While a machining centre cuts, two flaps must close the window through which its tool magazine's carriage leaves the hood; the window is 132 mm wide, 273 mm high and open at the bottom. Each flap is held outside one upright edge under a steel bar, 12 mm wide and set 3 mm back from that edge, by four M4 screws that stand 9 mm from the edge and 35, 110, 185 and 260 mm above the hood's lower edge. On every 200 mm stroke a steel shield 101 mm wide pushes both flaps outward by up to 85 degrees, a deck 120 mm wide follows it, and afterwards the flaps must close by themselves, in coolant and chips; 600 are needed a year.

A hinged metal door would need pivots and a spring among the chips. A rubber flap is its own hinge and its own spring. I chose NBR because it stands oil and coolant.

The sheet is 1.5 mm thick. From the clamp bar to its free edge 68.5 mm can bend, so the shield can push it aside, and it fits into the 6 mm that the deck leaves at each side of the window.

Each flap reaches 65.5 mm across the window, half its width less 0.5 mm. The two meet with a gap of 1 mm and don't catch on each other as they close. At the top the flap laps the panel by 4 mm, and beside the window it laps the panel by 15 mm, of which 12 mm lie under the bar.

The outline is flat, 80.5 x 275.5 mm with four 4.5 mm holes, so it is laser-cut from sheet without a mould. Turned over, the same piece fits the other edge.

The model, in CadQuery:

```python
"""Chip flap."""

import cadquery as cq

SHEET = 1.5
WINDOW_W = 132
WINDOW_H = 273
FLAP_T = 1.5
FLAP_GAP = 1
FLAP_ZS = (SHEET, WINDOW_H + 4)  # from the hood's lower edge; the top laps the panel
FLAP_BAR_W, FLAP_BAR_BACK = 12, 3  # clamp bars, set back from the window's edges
FLAP_SCREWS, FLAP_SCREW_UP, FLAP_SCREW_PITCH = 4, 35, 75  # the lowest clears the carriage's deck
CLEAR = {3: 3.4, 4: 4.5, 5: 5.5, 6: 6.6, 8: 9}

FLAP_HOLES = [(-FLAP_BAR_BACK - FLAP_BAR_W / 2, FLAP_SCREW_UP + k * FLAP_SCREW_PITCH) for k in range(FLAP_SCREWS)]  # from the foot of the window's front edge
edge = (WINDOW_W - FLAP_GAP) / 2
thickness = FLAP_T

back = -FLAP_BAR_BACK - FLAP_BAR_W

result = (
    cq.Workplane("YZ")
    .center((back + edge) / 2, sum(FLAP_ZS) / 2)
    .rect(edge - back, FLAP_ZS[1] - FLAP_ZS[0])
    .extrude(thickness / 2, both=True)
    .edges("|X")
    .fillet(3)
    .cut(
        cq.Workplane("YZ")
        .pushPoints(FLAP_HOLES)
        .circle(CLEAR[4] / 2)
        .extrude(thickness, both=True)
    )
)
```
